A medical console has a plastic lower housing and a plastic front shell that carries an emergency stop. This part ties the shell's upper edge back to the housing, one on each side.

- Datum: the screw hole in the flat, level top of a housing tower. A 4.2 mm screw comes up through it into the cover above.
- Two 3 mm pins, 4 mm high, stand on the tower 15.3 mm apart, one on each side of the hole.
- The shell's boss has its screw hole 118.5 mm ahead of the datum and 11.3 mm lower, for a 3.5 mm screw. Its end faces backwards and down, 20° off vertical.
- A 3 mm pin stands on the shell 12 mm below that hole, along the same face.
- A blow on the stop sends up to 85 N backwards through one part.
- It is screwed to the shell first. As the shell goes on, the fitter cannot see the tower's pins well.
- Dry indoor use; 1,200 a year.

Two faces 70° apart, joined over some 118 mm, suit a flat strip with one bend. I laser-cut it from 2 mm galvanised steel, 16 mm wide, and bend it on the brake at 2 mm inside radius. No coating is needed afterwards.

The 85 N acts about 12.6 mm below the strip's middle, so the bend sees 1.07 N m. Over a section modulus of 16 x 2² / 6 = 10.7 mm³ that is 100 MPa, against a tensile strength of at least 270.

The rear end has to find its pins blind. It starts 8 mm wide and grows to 12 mm, which leaves 0.15 mm to each pin. Beside the 4.6 mm hole only 7.4 mm of width remains, but there the strip is clamped between tower and cover.

The front tab has a 4 mm hole for the screw and a 3.3 mm hole for the pin, and runs 8 mm past the pin. The pins hold both ends sideways, so in that direction the screws only clamp. Lengthwise the tower's pins hold nothing: the 85 N passes to the tower through the 4.2 mm screw, by its grip and, if the strip slips, by its shank. Even on a core of 3 mm that is only 12 MPa of shear.

The model, in FreeCAD:

```python
"""Stay. Flat on the tower, with its hole at the origin; x runs toward the front and y down."""

import math
import FreeCAD as App
import Part
from FreeCAD import Vector

SIDES = (-1, 1)


def sin(degrees):
    return math.sin(math.radians(degrees))


def cos(degrees):
    return math.cos(math.radians(degrees))


def tan(degrees):
    return math.tan(math.radians(degrees))


SEAM_Y = -113
FACE_LEAN = 20
FACE_TOP = 15
FACE = App.Placement(Vector(0, SEAM_Y - FACE_TOP, 162), App.Rotation(Vector(1, 0, 0), 90 - FACE_LEAN))
STAY_Y, STAY_Z, STAY_W, STAY_T, STAY_BEND, STAY_HOLES = 28, 48, 16, 2, 2, (4.6, 4)
PIN_D = 3
PIN_PLAY = 0.3
STAY_KEY, STAY_NOSE, STAY_TIP = 12, 12, 8  # from the tab's screw to its pin; the widths between the tower's pins and at the end
TOWERS = [(side * x, y, top) for x, y, top in ((148, -45, 216), (143, 148, 192)) for side in SIDES]


def stay_way():
    """From the tower forward, then down behind the front shell's boss."""
    _, y, top = TOWERS[0]
    turn = 90 - FACE_LEAN
    hole = FACE.multVec(Vector(0, STAY_Y, STAY_Z - STAY_T))
    drop = (top - hole.z) / sin(turn)
    corner = STAY_BEND * tan(turn / 2)
    return [(y + STAY_W / 2 - hole.y - drop * cos(turn) - corner, turn, STAY_BEND), (drop - corner + STAY_KEY + STAY_W / 2, 0, 0)]


def stay_nose():
    """The two corners that are cut from a stay's rear end, so that it finds its way between the tower's pins; the origin is its hole."""
    half = STAY_W / 2
    outline = [(-half, STAY_TIP / 2), (-PIN_D / 2, STAY_NOSE / 2), (PIN_D, STAY_NOSE / 2), (half, half), (-half, half)]
    offcuts = []
    for side in SIDES:
        points = [Vector(x, -2 * STAY_T, side * z) for x, z in outline]
        face = Part.Face(Part.makePolygon(points + points[:1]))
        offcuts.append(face.extrude(Vector(0, 4 * STAY_T, 0)))
    return offcuts


def stay_tab_holes():
    """Distance from the tab's end, and diameter: the screw's and the pin's."""
    return [(STAY_W / 2 + STAY_KEY, STAY_HOLES[1]), (STAY_W / 2, PIN_D + PIN_PLAY)]


def walk(way, out):
    """Edges of a strip's face, out from its inside. way: (straight, left turn, inside radius) in turn."""
    at, heading, edges = Vector(0, -out, 0), 0, []
    for straight, turn, radius in way:
        end = at + Vector(cos(heading), sin(heading), 0) * straight
        edges.append(Part.LineSegment(at, end).toShape())
        at = end
        if turn:
            centre = at + Vector(-sin(heading), cos(heading), 0) * (radius + out)
            middle, end = [centre + Vector(sin(heading + t), -cos(heading + t), 0) * (radius + out) for t in (turn / 2, turn)]
            edges.append(Part.Arc(at, middle, end).toShape())
            at, heading = end, heading + turn
    return edges


def band(way, inner, outer, width):
    """A strip that is bent along a way, about z."""
    inside, outside = walk(way, inner), walk(way, outer)
    start = Part.LineSegment(inside[0].valueAt(inside[0].FirstParameter), outside[0].valueAt(outside[0].FirstParameter)).toShape()
    end = Part.LineSegment(inside[-1].valueAt(inside[-1].LastParameter), outside[-1].valueAt(outside[-1].LastParameter)).toShape()
    face = Part.Face(Part.Wire(inside + [end] + outside[::-1] + [start]))
    return face.extrude(Vector(0, 0, width)).translated(Vector(0, 0, -width / 2))


way = stay_way()
tab = walk(way, 0)[-1]
tab_end = tab.valueAt(tab.LastParameter)
tab_direction = tab.tangentAt(tab.LastParameter)
across = tab_direction.cross(Vector(0, 0, 1))

stay = band(way, 0, STAY_T, STAY_W)
for back, d in stay_tab_holes():
    start = tab_end - tab_direction * back - across * (2 * STAY_T)
    stay = stay.cut(Part.makeCylinder(d / 2, 4 * STAY_T, start, across))
stay = stay.translated(Vector(-STAY_W / 2, 0, 0))

stay = stay.cut(Part.makeCylinder(STAY_HOLES[0] / 2, 4 * STAY_T, Vector(0, -2 * STAY_T, 0), Vector(0, 1, 0)))
for offcut in stay_nose():
    stay = stay.cut(offcut)

result = stay
Part.show(result)
```
